If a centrifuge rotor bursts, its pieces must stay in the machine. This part surrounds the chamber and takes that blow. The rotor weighs 2.2 kg, is 208 mm across and stores about 13 kJ at 14,000 rpm. Later rotors may be 280 mm across. The machine is carried by two people, so mass counts.

Heights are from the shelf on which the part stands, angles anticlockwise from the right, seen from above.
- Shelf: 400 mm across, steel. Screw heads begin at 203 mm radius.
- Rotor body: 62 to 117 mm high.
- Deck: underside at 178 mm.
- Cooling coil: 358 mm across, with at least 10 mm of foam outside it.
- Two pipes are lowered in with the bowl. A 2 mm tube crosses at 13°, 166 mm high. A lagged line, 20 mm thick and also 166 mm high, runs straight at 30°, 175 mm from the axis, and crosses near 324°.

Condensation is possible. Build rate: 1,500 a year.

A closed ring takes a blow from inside as tension all round, and close to the rotor it needs the least steel. I use 4 mm S355, which yields later than common mild steel. A strip is laser-cut, rolled, welded at one seam and zinc plated after it is welded to the shelf.

The inside is 380 mm, 11 mm clear of the coil all round, so the foam has its 10 mm. The height of 177 mm runs from the shelf to 1 mm below the deck. Mass is π × 384 × 177 × 4 mm³ of steel, about 6.7 kg.

Both pipes come down from above, so their openings are notches in the top edge, 23 mm deep. One spans 4° for the thin tube. The other spans 23°, because the lagged line crosses the wall at a shallow angle. Their floors are 154 mm high, 37 mm above the rotor body, so neither notch faces the rotor. The seam does: it is drawn as a 0.5 mm gap over the full height, and its weld must fill that through all 4 mm, or the ring will open there first.

No sum here proves containment; a burst test must.

The model, in build123d:

```python
"""Guard ring."""

from build123d import *

CUT = Mode.SUBTRACT
GUARD_R, GUARD_T, GUARD_H, GUARD_SEAM = 190, 4, 177, 0.5  # it ends 1 under the deck
GUARD_NOTCHES, GUARD_NOTCH = [(11, 4), (311, 23)], 23  # for capillary and suction line: from, through (degrees); depth


def groove(radius, low, high, outer):
    return [(radius, low), (outer, low), (outer, high), (radius, high)]


def turned(points, angle=360):
    """A body of revolution about z from (radius, z) corners."""
    with BuildPart() as body:
        with BuildSketch(Plane.XZ):
            Polygon(*points, align=None)
        revolve(axis=Axis.Z, revolution_arc=angle)
    return body.part


with BuildPart() as ring:
    with BuildSketch():
        Circle(GUARD_R + GUARD_T)
        Circle(GUARD_R, mode=CUT)
        with Locations((0, GUARD_R)):
            Rectangle(GUARD_SEAM, 4 * GUARD_T, mode=CUT)
    extrude(amount=GUARD_H)
    for start, angle in GUARD_NOTCHES:
        with Locations(Rot(Z=start)):
            add(turned(groove(GUARD_R - 1, GUARD_H - GUARD_NOTCH, GUARD_H, GUARD_R + 2 * GUARD_T), angle), mode=CUT)

result = ring.part
```
